A tugger charges through contacts in its left side, which must not stick out. They sit on a plastic plate, 196 × 106 mm, and are level with the side panel's outer face when the plate's back lies 15 mm behind that face. This part holds the plate behind an opening of 200 × 110 mm in the 2 mm steel panel. From the common centre, the plate's back has four M4 threads at ±77 and ±29 mm, and live terminals with 12 mm washers at ±47 and ±29 mm, and at ±47 mm on the middle line; these need room and access from inside. The dock presses with 100 N. 300 a year.

A shallow tray suits this: a floor for the plate and four walls that meet the panel round its opening. Inside it measures 200 × 110 mm like the opening, so no edge stands in the way. The walls are 13 mm high; with the panel's 2 mm the floor lies 15 mm deep, as the contacts require.

It is DC01, 2 mm like the panel, so the two weld evenly. The laser cuts the blank with open corners, and four bends fold the walls up until they nearly meet.

The floor has one window of 124 × 78 mm. The washers reach 53 and 35 mm from the centre, so bare terminals stay 4 mm or more from steel, and a hand tool gets at all of them. Four 4.5 mm holes beside it take the plate's screws. They only hold the plate on; the dock's push goes from the plate's back straight into the floor. Taken as 25 N at each screw, 23 mm from the wall, it makes about 30 MPa on a strip of floor 30 mm wide.

The model, in build123d:

```python
"""Charging pocket. A tray behind the opening in the left side; z points outward from its floor."""

from build123d import *

SKIN = 2
POCKET_L, POCKET_H, POCKET_DEEP = 200, 110, 15
BAR_PITCH = 58
PAD_PITCH = 94
CHARGE_SCREWS = (154, BAR_PITCH)
CLEARANCE = {3: 3.4, 4: 4.5, 5: 5.5, 6: 6.6, 8: 9, 10: 11, 12: 13.5}


def outline(points, plane=Plane.XY):
    """A closed outline through (x, y) corners; a third number is that corner's radius."""
    with BuildSketch() as sketch:
        Polygon(*[p[:2] for p in points], align=None)
        for x, y, radius in (p for p in points if len(p) == 3):
            fillet(sketch.vertices().sort_by_distance((x, y, 0))[0], radius)
    return plane * sketch.sketch


def folded(points, t, plane):
    """The section of a bent sheet: thickness t to the left of the path, with inside radii of t unless a corner gives its own."""
    path = [Vector(*p[:2]) for p in points]
    ways = [(b - a).normalized() for a, b in zip(path, path[1:])]
    lefts = [Vector(-w.Y, w.X) for w in ways]
    near, far = [points[0]], [tuple(path[0] + lefts[0] * t)[:2]]
    for k in range(1, len(path) - 1):
        radius = points[k][2] if len(points[k]) == 3 else t
        turns_left = ways[k - 1].cross(ways[k]).Z > 0
        corner = path[k] + (lefts[k - 1] + lefts[k]) * (t / (1 + lefts[k - 1].dot(lefts[k])))
        near.append((path[k].X, path[k].Y, radius + t * turns_left))
        far.append((corner.X, corner.Y, radius + t * (not turns_left)))
    return outline(near + [points[-1], tuple(path[-1] + lefts[-1] * t)[:2]] + far[::-1], plane)


rim = POCKET_DEEP - SKIN
with BuildPart() as pocket:
    for plane, across, along in ((Plane.XZ, POCKET_L / 2, POCKET_H / 2), (Plane.YZ, POCKET_H / 2, POCKET_L / 2)):
        extrude(folded([(across, rim), (across, 0), (-across, 0), (-across, rim)], SKIN, plane), along - 2 * SKIN, both=True)
    with BuildSketch(Plane.XY.offset(SKIN + 0.5)):  # the flanges reach into the corners
        with GridLocations(POCKET_L + SKIN, 0, 2, 1):
            Rectangle(SKIN, POCKET_H - 0.6)
        with GridLocations(0, POCKET_H + SKIN, 1, 2):
            Rectangle(POCKET_L - 0.6, SKIN)
    extrude(amount=rim - SKIN - 0.5)
    with BuildSketch():
        RectangleRounded(PAD_PITCH + 30, BAR_PITCH + 20, 6)  # for the terminals
        with GridLocations(*CHARGE_SCREWS, 2, 2):
            Circle(CLEARANCE[4] / 2)
    extrude(amount=-SKIN, mode=Mode.SUBTRACT)

result = pocket.part
```
